Two of the four rotors on a 34 g indoor toy drone turn anticlockwise, seen from above. This is their propeller; 400,000 are needed a year.

Datum: the motor's front face, z up along the shaft, millimetres.
- Shaft: Ø0.8, end at z 5 with a 0.15 chamfer. Direct drive.
- A fixed cap round the shaft has its top at z 1 and a Ø4 hole.
- The next rotor's axis is 43.1 away; a fixed boss stands 20.8 from this axis; the cage's roof is above z 16.
- Thrust: 0.113 N in a hover, at about 37,000 rpm. Top speed 49,000 rpm.
- Motor: 0.45 mN m continuous.
- It gets knocked in crashes, and must go on and come off by hand or small press.

Room sets the diameter: 36 mm leaves 2.8 mm to the boss and 7.1 mm to the next rotor's tips. With a 16 mm pitch, the hover speed moves 617 x 0.016 = 9.9 m/s of pitch against about 6.8 m/s of air through the disc. I estimate 0.36 mN m for that, inside the motor's rating.

I mould it in polypropylene, which bends in a crash where a brittle plastic would break. At 49,000 rpm each blade pulls about 10 N on 1.4 mm² at the hub, or 7 MPa. I estimate that the lift's bending adds about as much, and polypropylene carries both.

The blades are 0.25 mm at the edges for lift and 0.8 mm along most of the middle so that the mould fills. Twist stops at 30° near the root.

Three flats on a 0.75 mm circle grip the 0.8 mm shaft. A shoulder meets the shaft's end and leaves the hub 0.4 mm above the cap. The hub, at 3.3 mm, is also narrower than the cap's hole.

The model, in CadQuery:

```python
"""Propeller CCW. The motor's front face, z 0 in the brief, lies at z = 24 here; the shaft's axis is x = y = 0."""

import math
import cadquery as cq

WALL = 1.0
CAP_Z = 25
PROP_D, PROP_Z, ROOT_ANGLE = 36, 28, 30
PROP_PITCH = 16  # keeps the motor under its continuous 0.45 mN m in a hover
BLADE = [(1, 2.2), (3, 2.7), (6, 3.9), (9, 4.8), (12, 5.2), (14.5, 5.1), (16.2, 4.4), (17.3, 3.1), (17.8, 1.9), (PROP_D / 2, 1.0)]  # radius, width from above
BLADE_EDGE, BLADE_CROWN = 0.25, 0.55  # fine edges for lift, and a middle thick enough to fill
HUB_D, HUB_Z = 3.3, (25.4, 30.7)
SHAFT_D = 0.8
SHAFT_OUT = 5
SHAFT_CHAMFER = 0.15
HUB_BORE, HUB_FLATS = 0.85, 0.75  # the propeller's bore, and the circle within its three flats
MOTOR_Z = CAP_Z - WALL  # its front face


def turned(points):
    """A solid of revolution about z from (radius, z) corners."""
    return cq.Workplane("XZ").polyline(points).close().revolve(360, (0, 0, 0), (0, 1, 0))


def blade_slope(radius):
    """How far a blade's chord rises for each millimetre across it."""
    return min(PROP_PITCH / (2 * math.pi * radius), math.tan(math.radians(ROOT_ANGLE)))


def hub_bore():
    """Three flats grip the motor's 0.8 shaft; its end stops on a shoulder, which keeps the hub off the motor."""
    r, (bottom, top) = HUB_BORE / 2, HUB_Z
    vent_r, shoulder = SHAFT_D / 2 - SHAFT_CHAMFER, MOTOR_Z + SHAFT_OUT
    flats = (
        cq.Workplane("XY", origin=(0, 0, bottom))
        .polygon(3, HUB_FLATS / math.cos(math.pi / 3))
        .extrude(top - bottom)
    )
    return (
        turned([(0, bottom), (r, bottom), (r, shoulder - (r - vent_r)), (vent_r, shoulder), (vent_r, top), (0, top)])
        .intersect(flats)
        .union(turned([(0, bottom), (r + 0.25, bottom), (r - 0.1, bottom + 0.35), (0, bottom + 0.35)]))
    )


hand = 1

sections = []
for radius, width in BLADE:
    rise = hand * blade_slope(radius) * width / 2
    crown = BLADE_CROWN if radius < PROP_D / 4 else min(BLADE_CROWN, width / 7)  # full at the root, thinner at the tip
    left, right, edge = cq.Vector(-width / 2, PROP_Z - rise), cq.Vector(width / 2, PROP_Z + rise), cq.Vector(0, BLADE_EDGE / 2)
    sections.append(
        cq.Workplane("YZ", origin=(radius, 0, 0))
        .moveTo(*(left + edge).toTuple()[:2])
        .threePointArc((0, PROP_Z + crown + BLADE_EDGE / 2), (right + edge).toTuple()[:2])
        .lineTo(*(right - edge).toTuple()[:2])
        .lineTo(*(left - edge).toTuple()[:2])
        .close()
        .val()
    )
blade = cq.Workplane(obj=cq.Solid.makeLoft(sections))

r, (bottom, top) = HUB_D / 2, HUB_Z
rounding = r - 0.45
hub = (
    cq.Workplane("YZ")
    .moveTo(0, bottom)
    .lineTo(r - 0.25, bottom)
    .lineTo(r, PROP_Z - 1.2)
    .lineTo(r, top - rounding)
    .tangentArcPoint((r - rounding, top), relative=False)
    .lineTo(0, top)
    .close()
    .revolve(360, (0, 0, 0), (0, 1, 0))
)
prop = (
    hub.union(blade)
    .union(blade.rotate((0, 0, 0), (0, 0, 1), 180))
    .cut(hub_bore())
)

result = prop
```
